We need the seal between the base of a powder-coating robot and its side lid. Fitters open this lid to change back-up batteries, so the seal must survive being undone and closed again.

Take the centre of the opening as datum. The opening in the machined base face is 124 x 141 mm with 12 mm corners. The flat steel lid is 166 x 183 mm with 4 mm corners. Twelve M5 screws pass through the joint: at x = ±74 and ±24.7 along the rows y = ±82.5, and at y = ±27.5 along the columns x = ±74.

The inside is held at up to 30 mbar above the booth. Outside there is powder and blow-off air, and the joint must reach IP65. Traces of gear grease may get on it. Quantity: 200 a year.

The joint is flat on both sides and the pressure is slight, so a frame cut from NBR sheet is enough. NBR also stands the grease.

The sheet is 2 mm thick and is squeezed to 1.6. That 20% takes up the lid's unevenness between screws, which are at most 55 mm apart.

The outline follows the lid, 166 x 183 with 4 mm corners, so no ledge is left to hold powder. The window follows the opening, 124 x 141, so no rubber hangs inside. This leaves a band 21 mm wide all round.

The twelve holes are 5.5 mm, for easy threading over the M5 screws. Between each hole and the window at least 9.25 mm of rubber remains, and 6.25 mm to the outside. The screw holes therefore lie outside an unbroken sealing band.

The part in FreeCAD (millimetres):

```python
"""Side gasket. The origin lies 124.5 mm below the centre of the opening, so each y here is 124.5 more than from that centre."""

import FreeCAD as App
import Part
from FreeCAD import Vector

GASKET = 2
CLEAR = {3: 3.4, 4: 4.5, 5: 5.5, 6: 6.6, 8: 9, 10: 11, 12: 13.5, 16: 18}


def oblong(x0, x1, y0, y1, r):
    """A plate on a rectangle with corners of radius r."""
    plate = Part.makeBox(x1 - x0, y1 - y0, GASKET, Vector(x0, y0, 0))
    return plate.makeFillet(r, [e for e in plate.Edges if e.BoundBox.ZLength > GASKET / 2])


LID_ROWS, LID_LOW, LID_RISE, LID_RIM = 4, 42, 55, 9
SIDE_LID = 74  # half the distance between the screw columns
LID_HIGH = LID_LOW + (LID_ROWS - 1) * LID_RISE


def lid_screws(half):
    return [(half * (2 * i / 3 - 1), LID_LOW + j * LID_RISE) for i in range(4) for j in range(LID_ROWS) if i in (0, 3) or j in (0, LID_ROWS - 1)]


def lid_rounds(half):
    return oblong(-half - LID_RIM, half + LID_RIM, LID_LOW - LID_RIM, LID_HIGH + LID_RIM, 4)


def port_rounds(half):
    return oblong(-half + 12, half - 12, LID_LOW + 12, LID_HIGH - 12, 12)


def holes(d, spots):
    return [Part.makeCylinder(d / 2, GASKET + 2, Vector(x, y, -1)) for x, y in spots]


windows = holes(CLEAR[5], lid_screws(SIDE_LID)) + [port_rounds(SIDE_LID)]
piece = lid_rounds(SIDE_LID).cut(windows)

result = piece
Part.show(result)
```
